Each air muscle of a lifting arm ends in a plug that seals it, lets the air in and passes its pull to a steel plate.

- The muscle is a rubber hose, 20 mm outside with a 1.5 mm wall, in a braid folded double at the end. An aluminium ferrule, 29 mm long with a 25.4 mm bore, is crimped over it.
- The plate is 15 mm thick with a 16.5 mm hole. The muscle must come off with a spanner, from the far side.
- The air fitting has a G1/8 thread, 6 mm long, and goes in from the same far side.
- Worst pull 4.2 kN, at 0.68 MPa, repeated with every lift.
- The next muscle's axis is 52 mm away.
- 320 a year.

Air and pull both pass through the plate's one hole, so the plug is a hollow stud, turned from 6061-T6 bar.

A stud 25 mm long, threaded M16 × 1.5, passes the plate and leaves 10 mm for a thin nut. The fitting screws into its end. The airway is 8.8 mm, the tapping size for G1/8, so one drill makes both. At the first thread in the nut about 83 mm² remain, and 4.2 kN gives 51 MPa.

The hose is stretched over a 20 mm stem, 24 mm long. Three grooves, 4 mm wide and 1 mm deep, let the crimped ferrule fold rubber and braid into them, so that the joint does not rely on friction alone. A 24 mm collar seats on the plate and fits inside the open ferrule; its own groove takes the ferrule's lip.

The part in CadQuery (millimetres):

```python
"""Muscle head."""

import cadquery as cq

G18_D = 9.73
LEAD_IN = 0.5
BARB_D = 20
BLADDER_D = 24
FERRULE_L = 24
COLLAR_T = 8
HEAD_STUD = 16
HEAD_STUD_L = 25
BEADS, BEAD_W, BEAD, AIRWAY_D = (12, 19, 26), 4, 1, 8.8  # three beads of the ferrule fold bladder and braid into grooves of the plug
FERRULE_LOCK, LOCK_W, LOCK_D = 5, 3, 21  # and its lip is closed into a groove of the collar


def contour(points):
    """The half section of a turned piece, from (diameter, z) round it."""
    return cq.Workplane("XZ").polyline([(d / 2, z) for d, z in points]).close()


def beads(d, slope):
    """A diameter along the crimp, which dips at each bead."""
    return [p for z in BEADS for p in ((d, z), (d - 2 * BEAD, z + slope), (d - 2 * BEAD, z + BEAD_W - slope), (d, z + BEAD_W))]


def lock():
    """The collar's groove, and the ferrule's lip in it."""
    start = COLLAR_T - FERRULE_LOCK
    return [(LOCK_D, start), (LOCK_D, start + LOCK_W), (BLADDER_D, start + LOCK_W)]


def barb():
    """The end of a muscle's plug: a grooved collar, and the stem that the bladder is crimped on."""
    return [(BLADDER_D - 1, 0), (BLADDER_D, LEAD_IN), (BLADDER_D, COLLAR_T - FERRULE_LOCK), *lock(), (BLADDER_D, COLLAR_T), (BARB_D, COLLAR_T), *beads(BARB_D, 0),
            (BARB_D, COLLAR_T + FERRULE_L - 1), (BARB_D - 2, COLLAR_T + FERRULE_L)]


plug = contour([
    (G18_D, -HEAD_STUD_L), (HEAD_STUD - 2, -HEAD_STUD_L), (HEAD_STUD, 1 - HEAD_STUD_L), (HEAD_STUD, 0),
    *barb(),
    (AIRWAY_D, COLLAR_T + FERRULE_L), (AIRWAY_D, 10 - HEAD_STUD_L), (G18_D, 10 - HEAD_STUD_L),
]).revolve(360, (0, 0, 0), (0, 1, 0))

result = plug
```
